Job: carry heat from the power transistors of a quadcopter's motor controller into an aluminium heat sink, and hold that sink on.

Datum is the board's centre, on its upper face. The transistors stand about 1 mm high in two rows across the board. The sink's flat underside lies 2 mm above the board. It is 46 mm long in y and 23.7 mm wide between the four spacers, which are 5.8 mm across corners at (±15.25, ±15.25). Solder holes for the motor leads, 1.15 mm across, lie along y = ±24 and must stay open.

Up to 17 W passes for 72 s. The sink is bare metal wherever its coating gets scratched, and the board carries up to 16.8 V, so the two must not touch. The craft shakes in flight. Quantity: 50 a year.

The transistors and the small parts between them make an uneven floor, so the filler has to be soft. It must also insulate and stick. Filled silicone gap pad, self-adhesive on both faces, does all three, and it is simply cut from sheet with its liners on.

At 2 mm it fills the space, and the transistors press into it by half. With a grade of 3 W/mK the average drop through the full thickness is 17 x 0.002 / (3 x 0.00103) = 11 K. It is less thick over the transistors, where most of the heat enters, but their tops are also much smaller than the pad. If all 17 W rose straight through 24 tops (four motors, six each) of 3.3 mm square, a common size, the drop there would be 17 x 0.001 / (3 x 0.00026) = 22 K, so I count on that and not on 11 K.

I make it 23 x 45 mm, just inside the sink's waist and length, to use most of the contact there is. The ends stop 0.9 mm short of the solder holes, and the sides stay a similar distance from the spacers. The corners are rounded to 3 mm.

CAD program (FreeCAD, mm):

```python
"""Thermal pad."""

import FreeCAD as App
import Part
from FreeCAD import Vector

THERMAL_PAD = (23, 45, 2)
PAD_CORNER = 3
size = THERMAL_PAD

pad = Part.makeBox(size[0], size[1], size[2], Vector(-size[0] / 2, -size[1] / 2, 0))
corners = [
    e
    for e in pad.Edges
    if e.BoundBox.ZLength > size[2] / 2
]
pad = pad.makeFillet(PAD_CORNER, corners)

result = pad
Part.show(result)
```
